The barrel is the lower wall of an oil diffusion pump, between its boiler and its wider upper body. Oil vapour condenses on the upper part.

Heights start at the barrel's lower end. The front is the condenser's side.
- The lower end stands on the boiler plate, whose 154.4 mm spigot reaches 5 mm up inside.
- The upper end, at 207 mm, meets a flare of 155 mm bore, flush inside.
- A side arm, 47.9 mm outside, enters radially at the front, at 115 mm.
- A 12 mm oil tube enters radially at 11 mm, 42° anticlockwise from the front seen from above.
- Cooling pipe, sensor pad, box pillar and shield band are made to fit the outside.
- Inside are high vacuum and oil at up to 300 °C; outside is the atmosphere.
- Accidental pushes put 18 N·m on the arm's joint and up to 7.5 N·m on the oil tube's.
- 300 a year.

This wall must stay round under the atmosphere, hold vacuum and take two ports. I roll it from 304 sheet, which welds well and stands hot oil, and close it with one seam.

The wall is 2 mm. Counted as an endless tube, it buckles at 2 × 193,000/0.91 × (2/157)³ = 0.88 MPa, over eight times the atmosphere. On the same count, a 1 mm wall would buckle at 0.11 MPa, which leaves no margin.

The bore is 155 mm, to run flush into the flare, and the length is 207 mm. The seam lies at the rear, well away from both ports. These are cut after rolling, because a 48 mm opening in the flat sheet would make it bend unevenly there. The holes are 48 and 12.2 mm, so arm and tube fit with 0.05 and 0.1 mm a side for welding.

How the wall round the two ports takes the pushes is still to be tested.

The part in OpenSCAD (millimetres):

```openscad
// Barrel.

$fn = 96;

WALL = 2;
BORE_R = 77.5;
BARREL_R = BORE_R + WALL;
BARREL_Z = 55;
LOW_SEAM_Z = 262;
ROOT_GAP = 0.2;  // at welds whose pieces are dressed to fit
ARM_Z = 170;
ARM_MOUTH_R = 24;
FILL_ANGLE = 42;
FILL_TUBE_Z = 66;
FILL_TUBE_D = 12;
FILL_HOLE_D = FILL_TUBE_D + ROOT_GAP;

// [diameter, angle, z]
BARREL_HOLES = [
    [2 * ARM_MOUTH_R, 0, ARM_Z - BARREL_Z],
    [FILL_HOLE_D, FILL_ANGLE, FILL_TUBE_Z - BARREL_Z]
];
HOLE_DEPTH = 10;

length = LOW_SEAM_Z - BARREL_Z;

// A place at r from the axis, with its own z pointing outward and its y up.
module radial(angle, r, z) {
    rotate([0, 0, angle])
        translate([0, -r, z])
            rotate([90, 0, 0])
                children();
}

module drills(holes) {
    for (hole = holes)
        radial(hole[1], BARREL_R, hole[2])
            cylinder(d = hole[0], h = 2 * HOLE_DEPTH, center = true);
}

difference() {
    linear_extrude(length)
        difference() {
            circle(BARREL_R, $fn = 360);
            circle(BORE_R, $fn = 360);
        }
    drills(BARREL_HOLES);
}
```
